No two of our robot fish come out at quite the same weight. Under the hull, outside the dry space, we want loose weights that the fitter adds or removes until the fish just floats. They must correct at least 35 g either way from the usual fit, counted in water, in steps no coarser than 25 g.

Two M4 studs stand 40 mm apart along the fish and reach 16 mm out of a flat seat; each ends in a nut 5 mm high. The seat is 69.6 mm long, centred between the studs. On the left a wall stands 11.3 mm from the studs' line; the right side is open. Whatever hangs there lies in pool water for years and must not rattle. We usually fit three, so 300 a year.

Sheet makes equal steps easily. With 16 mm of stud and a 5 mm nut, 11 mm remain, which hold five plates of 2 mm. Three is the usual fit, so two can be added and three taken away.

At 68 x 21 mm, less its holes and corners, a plate has 2.79 cm³. In stainless steel it weighs 22 g, and 19.5 g in water. Two more add 39 g and three fewer remove 58 g, which covers the 35 g asked for. The size leaves 0.8 mm to the seat's ends and to its wall.

Stainless 316 stands pool water without paint, which would chip as plates are changed. Two 4.5 mm holes pass the studs, and the nuts clamp the stack, so it can't rattle. The corners are rounded to 2 mm for the fitter's fingers.

The model, in CadQuery:

```python
"""Ballast plate."""

import cadquery as cq

TRIM = dict(length=28, width=13, t=2, plates=2, studs=[(156, 53.5), (301, 44)], stud=22, play=1)
STACK = dict(x=242.5, y=9, z=53, length=68, width=21, plates=3, studs=(-20, 20), play=0.8)
CLEARANCE = {2: 2.4, 2.5: 2.9, 3: 3.4, 4: 4.5}

plate = (
    cq.Workplane("XY")
    .box(STACK["length"], STACK["width"], TRIM["t"], centered=(True, True, False))
    .edges("|Z")
    .fillet(2)
    .faces(">Z")
    .workplane(origin=(0, 0, 0))
    .pushPoints([(u, 0) for u in STACK["studs"]])
    .hole(CLEARANCE[4])
)

result = plate
```
